In an air-driven toggle clamp, a crank turns a cylinder's stroke into the pull of two links. Measured from its pivot, a pressed 10 mm pin, the cylinder's line runs upright 21.5 mm to the right. Two rollers on that line, each 11.92 mm across and 4.4 mm wide, travel from 22.5 mm below the pivot to 22.5 mm above and push with up to 614 N square to the crank's arm. From a 10 mm pin that turns in the crank, 14 mm from the pivot, the links reach up past the pivot to the clamp's hook. At the top of the stroke this pin must stand below the pivot, 3° to the right of the upright, and pull the links down with 2,000 N. A fixed stop, flat from 19.5 to 27.5 mm to the right, then halts the crank 36.5 mm above the pivot. The crank works in a fork 10.3 mm wide. A fitter's 5 mm punch, coming level from the left 12 mm above the pivot, must be able to turn it back. The yearly need is 600.

Everything happens in one plane, so the crank is a flat profile 10 mm thick, milled from 42CrMo4. It is hardened to 52 HRC because rollers and the link pin run directly on it, and its faces, bores and slot flanks are ground.

The rollers' distance from the pivot changes from 21.5 to 31.1 mm, so they run in a radial slot. It is 12 mm wide and runs 1.5 mm past both last places. Rails of 4.5 mm stand on each side.

The links push their pin towards the pivot, into the solid metal between the bores. The eye's outer wall can therefore be only 2.5 mm, with 20 MPa on the bore (2,000 / (10 x 10)).

A 6 mm wide lug meets the stop, so the slot's end never takes the blow. On the left, a horn has a 2 mm deep cup that keeps the punch from slipping.

CAD program (CadQuery, mm):

```python
"""Crank, drawn about its pivot: x to the right, y up. PIVOT_Z, STOP_Z and the z of toggle() count from the top of the clamp's housing."""

from math import acos, atan2, cos, degrees, hypot, radians, sin, sqrt
import cadquery as cq

LEAD_IN = 0.3
OFFSET = 21.5
STROKE = 45
PIVOT_Z, CRANK_ARM, LINK_L, OVER_CENTRE = -86, 14, 49, 3
PIVOT_D = 10
KNEE_D = 10
RACE_W = 12
SLOT_OVERRUN = 1.5
CRANK_T, CRANK_R, EYE_R, LUG_X, LUG_R = 10, 10.5, 7.5, (19.5, 25.5), 2.5
HORN_H, CUP_Z, CUP_R, CUP_DEEP = 18, 12, 4, 2  # a tap in the horn's cup unlocks the toggle without air
STOP_H = 10
STOP_Z = -44.5
SLOT_ANGLE = degrees(atan2(STROKE / 2, OFFSET))


def toggle(angle):
    """The x and z of the links' lower pin (the knee) and the z of their upper one (the hook pin), with the crank so far past dead centre."""
    x, z = CRANK_ARM * sin(radians(angle)), PIVOT_Z - CRANK_ARM * cos(radians(angle))
    return x, z, z + sqrt(LINK_L**2 - x**2)


KNEE_X, KNEE_Z, _ = toggle(OVER_CENTRE)


def corners_at(body, *places):
    upright = body.edges("|Z")
    return body.newObject([upright.edges(cq.selectors.NearestToPointSelector((*place, 0))).val() for place in places])


def polar(radius, angle, centre=(0, 0)):
    return centre[0] + radius * cos(radians(angle)), centre[1] + radius * sin(radians(angle))


SLOT_START, SLOT_END = OFFSET - SLOT_OVERRUN, hypot(OFFSET, STROKE / 2) + SLOT_OVERRUN
CRANK_TIP = polar(SLOT_END, SLOT_ANGLE)
CRANK_KNEE = (KNEE_X, KNEE_Z - PIVOT_Z)
CRANK_BORES = (((0, 0), PIVOT_D), (CRANK_KNEE, KNEE_D))


def crank_blank():
    anvil = STOP_Z - STOP_H / 2 - PIVOT_Z

    # directions in which the eye's flanks and the arm's lower flank face
    down = OVER_CENTRE - 90
    lean = degrees(acos((CRANK_R - EYE_R) / CRANK_ARM))
    right, left = down + lean, down - lean
    under = SLOT_ANGLE - 90

    armpit = polar(CRANK_R / cos(radians((right - under) / 2)), (right + under) / 2)
    roots = [(x, CRANK_TIP[1] + sqrt(CRANK_R**2 - (x - CRANK_TIP[0]) ** 2)) for x in LUG_X]
    slope = radians(SLOT_ANGLE)
    horn_root = ((HORN_H * cos(slope) - CRANK_R) / sin(slope), HORN_H)
    cup_half = sqrt(CUP_R**2 - (CUP_R - CUP_DEEP) ** 2)

    body = (
        cq.Workplane("XY")
        .moveTo(*polar(EYE_R, right, CRANK_KNEE))
        .lineTo(*armpit)
        .lineTo(*polar(CRANK_R, under, CRANK_TIP))
        .threePointArc(polar(CRANK_R, 0, CRANK_TIP), roots[1])
        .lineTo(LUG_X[1], anvil)
        .lineTo(LUG_X[0], anvil)
        .lineTo(*roots[0])
        .threePointArc(polar(CRANK_R, 120, CRANK_TIP), polar(CRANK_R, SLOT_ANGLE + 90, CRANK_TIP))
        .lineTo(*horn_root)
        .lineTo(-CRANK_R, HORN_H)
        .lineTo(-CRANK_R, CUP_Z + cup_half)
        .threePointArc((CUP_DEEP - CRANK_R, CUP_Z), (-CRANK_R, CUP_Z - cup_half))
        .lineTo(-CRANK_R, 0)
        .threePointArc(polar(CRANK_R, (left - 180) / 2), polar(CRANK_R, left))
        .lineTo(*polar(EYE_R, left, CRANK_KNEE))
        .threePointArc(polar(EYE_R, down, CRANK_KNEE), polar(EYE_R, right, CRANK_KNEE))
        .close()
        .extrude(CRANK_T / 2, both=True)
    )
    body = corners_at(body, *roots, horn_root).fillet(LUG_R)
    body = corners_at(body, armpit).fillet(EYE_R)
    return corners_at(body, *((x, anvil) for x in LUG_X), (-CRANK_R, HORN_H)).chamfer(LEAD_IN)


def crank_slot():
    return (
        cq.Workplane("XY")
        .pushPoints([polar((SLOT_START + SLOT_END) / 2, SLOT_ANGLE)])
        .slot2D(SLOT_END - SLOT_START + RACE_W, RACE_W, SLOT_ANGLE)
        .extrude(CRANK_T, both=True)
    )


crank = crank_blank().cut(crank_slot())
for at, d in CRANK_BORES:
    crank = crank.cut(cq.Workplane("XY").moveTo(*at).circle(d / 2).extrude(CRANK_T, both=True))

# lead-ins on both mouths of the slot and the bores
mouths = [edge for face in crank.faces("|Z").vals() for wire in face.innerWires() for edge in wire.Edges()]
crank = crank.newObject(mouths).chamfer(LEAD_IN)

result = crank
```
